- Closes the rear of a hollow rotary joint drive over its driver board. In one of its places a robot's whole upper body is bolted to it.
- Datum: the drive's rear face, 85 mm across, with a spigot of 57.96 mm, 2 mm high.
- Inside: a 57 mm board, and above it a turning encoder hub on a 16 mm cable tube; hub and tube end 9.1 mm above the datum.
- Twelve M3 tie screws on a 76 mm circle, every 30° from 0°, hold the drive together. Their heads must bear 7.5 mm above the datum.
- Plugs enter from above: two power sockets on a 42 mm circle at 0° and 180°, two bus sockets on 46 mm at 31° and 211°.
- The body's base plate has eight M3 holes on the same 76 mm circle, 20° and 40° to each side of 0° and 180°.
- Load: 110 N m about the axis, 45 N m of tilt, 300 N of weight.
- 250 a year, for dry rooms.

The cap is both a lid and a link in the load path, so I make it a solid ring with a thin roof. It is round and needs a true bore, so it is turned from 6061, then drilled and anodised.

The 58 mm bore centres on the spigot. The ring from there to 85 mm is 13.5 mm wide and holds both screw patterns. Tie screws sink into 3 mm counterbores, which leaves the top flat for the base plate. The eight M3 threads run right through, 10° from the nearest tie screw, with about 2 mm of metal beside the counterbores. At 110 N m each takes 110 / (8 × 0.038) = 360 N, which is light for M3.

The roof is 1 mm thick, because it carries nothing and every millimetre lengthens the drive. It clears the turning hub by 0.4 mm. Its holes are 17 mm for the cable, 12 mm for the power plugs and 7 mm for the bus plugs. The cap is 10.5 mm high in all.

The part in FreeCAD (millimetres):

```python
"""Hip end cap. z counts from the drive's output face, so the rear face on which the cap sits is at z = 77.5."""

import math
import FreeCAD as App
import Part
from FreeCAD import Vector

Z = Vector(0, 0, 1)
LEAD_IN = 0.5
CLEAR = {2: 2.4, 2.5: 2.9, 3: 3.4, 4: 4.5, 5: 5.5}
COUNTERBORE = {2: 4.4, 2.5: 5.1, 3: 6.1, 4: 7.6, 5: 9.2}
BRAKE_BODY = 7
BUS_ANGLE = 31

# The hip drive. z runs from the output face back to the end cap.
plate = 8  # the bracket that it is screwed to
screw = 3  # case and tie screws
roller = (50, 80, 13)  # crossed roller bearing: bore, outside, width
spline = (85, 7)  # circular spline: outside, width
cup = 10  # depth of the flexspline below it
tie_circle = 76
tie_count = 12
tie_length = 55
motor = (70, 10, 51, 40, 4.5)  # outside, stack, stator bore, rotor bore, end winding
tube = 16
board = 57
ring = 34.5  # the encoders' magnet rings

can = tie_circle + 9
socket_at = ring / 2 + 3.75
z_mount = 1 + plate
z_case = z_mount + 2
z_roller = z_case + 1
z_disc = z_roller + roller[2]
z_cup = z_disc + 2
z_spline = z_cup + cup
z_wall = z_spline + spline[1]
z_stack = z_wall + 3.5 + motor[4]
z_brake = z_stack + motor[1] + motor[4] + 1
z_bell = z_brake + BRAKE_BODY
z_tie = z_cup + 3 + tie_length
length = z_bell + 13.5


def polar(radius, degrees):
    return radius * math.cos(math.radians(degrees)), radius * math.sin(math.radians(degrees))


def bolt_circle(d, count, z=0, start=0):
    return [Vector(*polar(d / 2, start + 360 * k / count), z) for k in range(count)]


def half_section(corners):
    """The section of a turned piece from (diameter, z); a third number chamfers that corner."""
    plain, points = [Vector(c[0] / 2, 0, c[1]) for c in corners], []
    for k, corner in enumerate(corners):
        near = (plain[k - 1], plain[(k + 1) % len(plain)])
        points += [plain[k] + (p - plain[k]).normalize() * corner[2] for p in near] if len(corner) > 2 else [plain[k]]
    return Part.Face(Part.makePolygon(points + points[:1]))


def holes(points, way, d, depth):
    return [Part.makeCylinder(d / 2, depth, p, way) for p in points]


def screw_holes(seats, way, size, grip, sunk):
    """Clearance holes from where the heads bear, with counterbores above them."""
    return holes(seats, way, CLEAR[size], grip) + holes(seats, -way, COUNTERBORE[size], sunk)


z = z_bell + 3
tie_holes = bolt_circle(tie_circle, tie_count, z_tie)
cap_holes = [p for start in (-40, -20, 20, 40) for p in bolt_circle(tie_circle, 2, z, start)]
power_sockets = bolt_circle(2 * socket_at, 2, length)
bus_sockets = bolt_circle(2 * socket_at + 4, 2, length, BUS_ANGLE)

cap = half_section([(board + 1, z, 0.3), (can, z), (can, length, 0.3), (tube + 1, length, LEAD_IN), (tube + 1, length - 1), (board + 1, length - 1)]).revolve(Vector(0, 0, 0), Z, 360)
cuts = screw_holes(tie_holes, -Z, screw, 9, length - z_tie)
cuts += holes(cap_holes, Z, screw, 11)
cuts += holes(power_sockets, -Z, 12, 2)  # the trunk's plugs go in from above
cuts += holes(bus_sockets, -Z, 7, 2)
cap = cap.cut(cuts).removeSplitter()

result = cap
Part.show(result)
```
